Design the moving part of a direct-acting hydraulic relief valve: it shuts a seat against a spring and must not chatter. Lengths are from the seat's edge, in the opening direction.
- Seat: hardened, bore 6, sharp edge.
- Housing: bore 9 from 0 to 27, with four 5 mm outlets centred at 4.5; then a closed spring room of bore 21 H7.
- Spring: 20 outside, 13 inside; its near end must stand at 32 when the valve is shut.
- An adjusting piston holds the spring's far end, at 76.5 as normally set and 75 at the closest. Lift is to be limited to 3 at the normal setting.
- Pressure 160 bar, at worst 205, which is 580 N on the seat's bore.
- Full flow 21.4 L/min, which needs about 0.15 of lift by estimate.
- Mineral oil, 5 to 60 °C. 300 a year.

Sealing, guiding, damping and limiting the lift all fall to one turned piece. It is 100Cr6, hardened because it closes on a sharp, hard edge under hundreds of newtons. Cone, guide and head are ground in one holding, so they share an axis.

- The cone has a blunt 120° angle. It sends the jet out sideways, which keeps the flow's closing force small.
- Behind it a 7 mm neck leaves a ring of 25 mm² in the 9 bore, open to the outlets.
- The 8.96 guide runs in 18 of bore, twice its diameter, and keeps the cone square to the seat.
- The head, 20.84 h6, carries the spring and has 0.08 of gap all round. Oil must squeeze through that gap whenever the poppet moves, which damps chatter. The head starts at 28, 1 clear of the room's floor.
- A flat along the guide opens a 0.6 gap that vents the spring room.
- The 11 mm stem limits the lift: it ends at 73.5, 3 short of the piston. It stands 1 clear inside the spring, which the room's bore centres to within 0.5.

CAD program (build123d, mm):

```python
"""Relief poppet. It opens toward +z; the seat's edge, from which the brief counts, is at z = -23."""

from math import radians, tan
from build123d import *

RUN_PLAY = 0.04
LEAD_IN = 0.5
RELIEF_NOSE_L = 33
SEAT_BORE = 6
SEAT_L = 10
SEAT_Z = SEAT_L - RELIEF_NOSE_L
POPPET_D, POPPET_NECK_D, POPPET_TIP_D, POPPET_ANGLE, POPPET_RAMP_L, POPPET_LIFT = 9, 7, 3, 60, 2, 3  # a blunt cone has little flow force
POPPET_GUIDE_Z, POPPET_HEAD_T, POPPET_STEM_D, POPPET_FLAT, POPPET_FILLET = -14, 4, 11, 0.6, 0.8
POPPET_TIP_Z, POPPET_NECK_Z = (SEAT_Z + (d - SEAT_BORE) / 2 / tan(radians(POPPET_ANGLE)) for d in (POPPET_TIP_D, POPPET_NECK_D))
SPRING_FITTED = 44.5
SPRING_Z = 9
SPRING_ROOM_D = 21
DAMPER_PLAY = 0.16
POPPET_HEAD_D = SPRING_ROOM_D - DAMPER_PLAY
ADJUSTER_Z = SPRING_Z + SPRING_FITTED
POPPET_HEAD_Z = SPRING_Z - POPPET_HEAD_T
POPPET_END_Z = ADJUSTER_Z - POPPET_LIFT
UP = (Align.CENTER, Align.CENTER, Align.MIN)
CUT = Mode.SUBTRACT


def rod(d, z0, z1, mode=Mode.ADD):
    with Locations((0, 0, min(z0, z1))):
        Cylinder(d / 2, abs(z1 - z0), align=UP, mode=mode)


def cone(d0, d1, z0, z1, mode=Mode.ADD):
    (z0, d0), (z1, d1) = sorted(((z0, d0), (z1, d1)))
    with Locations((0, 0, z0)):
        Cone(d0 / 2, d1 / 2, z1 - z0, align=UP, mode=mode)


def circles_at(part, z, d=None):
    """The round edges at a height, or only that of diameter d."""
    return [e for e in part.edges().filter_by(GeomType.CIRCLE) if abs(e.arc_center.Z - z) < 1e-3 and (d is None or abs(2 * e.radius - d) < 1e-3)]


def brick(xs, ys, zs, mode=Mode.ADD):
    with Locations((sum(xs) / 2, sum(ys) / 2, sum(zs) / 2)):
        Box(*(abs(b - a) for a, b in (xs, ys, zs)), mode=mode)


guide = POPPET_D - RUN_PLAY
with BuildPart() as p:
    cone(POPPET_TIP_D, POPPET_NECK_D, POPPET_TIP_Z, POPPET_NECK_Z)
    rod(POPPET_NECK_D, POPPET_NECK_Z, POPPET_GUIDE_Z)
    cone(POPPET_NECK_D, guide, POPPET_GUIDE_Z - POPPET_RAMP_L, POPPET_GUIDE_Z)
    rod(guide, POPPET_GUIDE_Z, POPPET_HEAD_Z)
    rod(POPPET_HEAD_D, POPPET_HEAD_Z, SPRING_Z)  # a damping piston: oil must pass its rim, into or out of the closed spring room, whenever it moves, so the valve does not chatter
    chamfer(circles_at(p, POPPET_HEAD_Z, POPPET_HEAD_D), LEAD_IN)
    rod(POPPET_STEM_D, SPRING_Z, POPPET_END_Z)
    fillet(circles_at(p, POPPET_HEAD_Z, guide) + circles_at(p, SPRING_Z, POPPET_STEM_D), POPPET_FILLET)
    chamfer(circles_at(p, POPPET_END_Z), 2 * LEAD_IN)
    brick((POPPET_D / 2 - POPPET_FLAT, POPPET_D), (-POPPET_D, POPPET_D), (SEAT_Z, POPPET_HEAD_Z), CUT)  # vents the spring room

result = p.part
```
